A two-station positioner turns on a slewing ring. Seen from above its beam is an H, and this part is the middle bar.

- It lies on a round table plate of 524 mm diameter, centred on the slewing axis. The plate is screwed to the ring on a 486 mm circle.
- At each end it meets a cross beam, 150 mm wide and 200 mm high, level with it. The cross beams' centre lines lie 1,215 mm from the slewing axis.
- Each cross beam with its load weighs about 3.5 kN.
- Sag at the ends must stay under 0.5 mm, because weld positions depend on it.
- Four 15 mm cable conduits come up through the ring on its axis, and must pass to the top of the beam through two rubber clamps, one in the bar's bottom wall and one in its top wall.
- One is needed per positioner.

The bar works as two cantilevers and is also swung sideways, so it should be a hollow section. I use S235 tube, 200 high, 150 wide and 6 thick. The height matches the cross beams, so all top and bottom faces are level for welding. Sawn square at 2,280 mm, it fits exactly between them.

The cross beam's centre line lies 953 mm beyond the table's edge. With 3.5 kN there the sag is 3,500 × 953³ / (3 × 210,000 × 23.6 million) = 0.2 mm, within the 0.5 allowed.

One 50 mm hole goes straight down through both walls on the slewing axis. The four conduits fit in a circle of 44 mm, which leaves rubber round them. The hole is also the weakest place. The moment there is about 3.4 kN m, and the stress about 19 MPa.

CAD program (build123d, mm):

```python
"""Spine. It lies along x with y up; the origin is in its middle, on the slewing axis."""

import math
from functools import cache
from typing import NamedTuple
from build123d import *

def across(x=0, z=0):
    """A plane of x and z with its origin at (x, z); stations run toward -y."""
    return Plane((x, 0, z), x_dir=(1, 0, 0), z_dir=(0, -1, 0))


def along(y=0, z=0):
    """A plane of y and z with its origin at (y, z); stations run toward +x."""
    return Plane((0, y, z), x_dir=(0, 1, 0), z_dir=(1, 0, 0))


def upright(x=0, y=0):
    return Plane((x, y, 0), x_dir=(1, 0, 0), z_dir=(0, 0, 1))


def both(size):
    return -size, size


def oblong(u0, u1, v0, v1, radius=0):
    return (u0, v0, radius), (u1, v0, radius), (u1, v1, radius), (u0, v1, radius)


PLAN, SIDE, FRONT = upright(), across(), along()
PITCH = {3: 0.5, 4: 0.7, 5: 0.8, 6: 1, 8: 1.25, 10: 1.5, 12: 1.75, 14: 2, 16: 2, 20: 2.5}  # ISO 261


class Holes(NamedTuple):
    """Equal holes from station mouth to floor. kind: through, blind, flat, ream, blind ream or tap (thread: its length, if blind)."""
    at: Plane
    points: tuple
    d: float
    mouth: float
    floor: float
    kind: str = "through"
    thread: float = 0
    countersink: float = 0


class Seat(NamedTuple):
    """A round machined room, open inside core. kind: bore (fits, with a lead-in), face, slit, groove, spigot (core stays and fits), or back (behind a flange; core stays)."""
    at: Plane
    d: float
    mouth: float
    floor: float
    core: float = 0
    kind: str = "bore"


class Pad(NamedTuple):
    """A milled flat of any outline."""
    at: Plane
    points: tuple
    mouth: float
    floor: float


LEAD = 0.8
BEAM_H = 200
BEAM_W = 150
BEAM_WALL = 6
BEAM_Y = 1215


def outline(points, at=PLAN):
    """A sketch through (u, v) points; a third number rounds that corner."""
    if sum(a[0] * b[1] - a[1] * b[0] for a, b in zip(points, (*points[1:], points[0]))) < 0:
        points = points[::-1]
    with BuildSketch(at, mode=Mode.PRIVATE) as sketch:
        Polygon(*(p[:2] for p in points), align=None)
        for u, v, radius in (p for p in points if len(p) > 2 and p[2]):
            fillet(sketch.vertices().sort_by_distance((u, v, 0))[0], radius)
    return sketch.sketch


def slab(points, start, end, at=PLAN, mode=Mode.ADD, taper=0, edge=0):
    """Extrudes an outline between two stations; edge rounds the rim at the end."""
    solid = extrude(outline(points, at.offset(start)), end - start, taper=taper, mode=Mode.PRIVATE).solid()
    if edge:
        rim = solid.faces().sort_by(Axis(at.origin, at.z_dir))[-1 if end > start else 0]
        solid = solid.fillet(edge, rim.edges())
    add(solid, mode=mode)


def turned(profile, at=PLAN, mode=Mode.ADD):
    """Revolves (radius, station) points."""
    revolve(outline(profile, Plane(at.origin, x_dir=at.x_dir, z_dir=-at.y_dir)), Axis(at.origin, at.z_dir), mode=mode)


def machine(cuts):
    """Subtracts holes, seats and pads."""
    for cut in cuts:
        way = 1 if cut.floor > cut.mouth else -1
        if isinstance(cut, Pad):
            slab(cut.points, cut.mouth, cut.floor, cut.at, Mode.SUBTRACT)
        elif isinstance(cut, Seat):
            r, inner = cut.d / 2, cut.core / 2 * (cut.kind in ("spigot", "back"))
            wall = [(r, cut.mouth + way * LEAD), (r + LEAD, cut.mouth)] if cut.kind == "bore" else [(r, cut.mouth)]
            turned([(inner, cut.mouth), (inner, cut.floor), (r, cut.floor), *wall], cut.at, Mode.SUBTRACT)
        else:
            r = cut.d / 2
            profile = [(0, cut.mouth), (r, cut.mouth)]
            if cut.countersink:
                profile[1:] = (cut.countersink / 2, cut.mouth), (r, cut.mouth + way * (cut.countersink / 2 - r))
            if cut.thread:
                profile += [(r, cut.mouth + way * cut.thread), (r := r - PITCH[cut.d] / 2, cut.mouth + way * cut.thread)]
            point = 0.6 * r * (bool(cut.thread) or "blind" in cut.kind)
            hole = revolve(outline([*profile, (r, cut.floor), (0, cut.floor + way * point)], Plane.XZ), Axis.Z, mode=Mode.PRIVATE)
            with Locations(cut.at), Locations(*cut.points):
                add(hole, mode=Mode.SUBTRACT)


def box_tube(w, h, wall, start, end, mitres=(0, 0), cuts=()):
    """A hollow section along x, w along y; a mitre moves that end by its tangent times y."""
    with BuildPart() as tube:
        slab(oblong(-w / 2, w / 2, -h / 2, h / 2, wall), start - w, end + w, FRONT)
        slab(oblong(wall - w / 2, w / 2 - wall, wall - h / 2, h / 2 - wall), start - w, end + w, FRONT, Mode.SUBTRACT)
        a, b = (math.tan(math.radians(m)) * (w / 2 + 1) for m in mitres)
        slab(((start - a, -w / 2 - 1), (end - b, -w / 2 - 1), (end + b, w / 2 + 1), (start + a, w / 2 + 1)), -h, h, mode=Mode.INTERSECT)
        machine(cuts)
    return tube.part


SPINE_HOLE = 50
SPINE_CUTS = [Holes(SIDE, ((0, 0),), SPINE_HOLE, *both(BEAM_H / 2))]
SPINE_TUBE = (BEAM_H, BEAM_W, BEAM_WALL, *both(BEAM_Y - BEAM_W / 2))


@cache
def make_spine():
    return box_tube(*SPINE_TUBE, cuts=SPINE_CUTS)


result = make_spine()
```
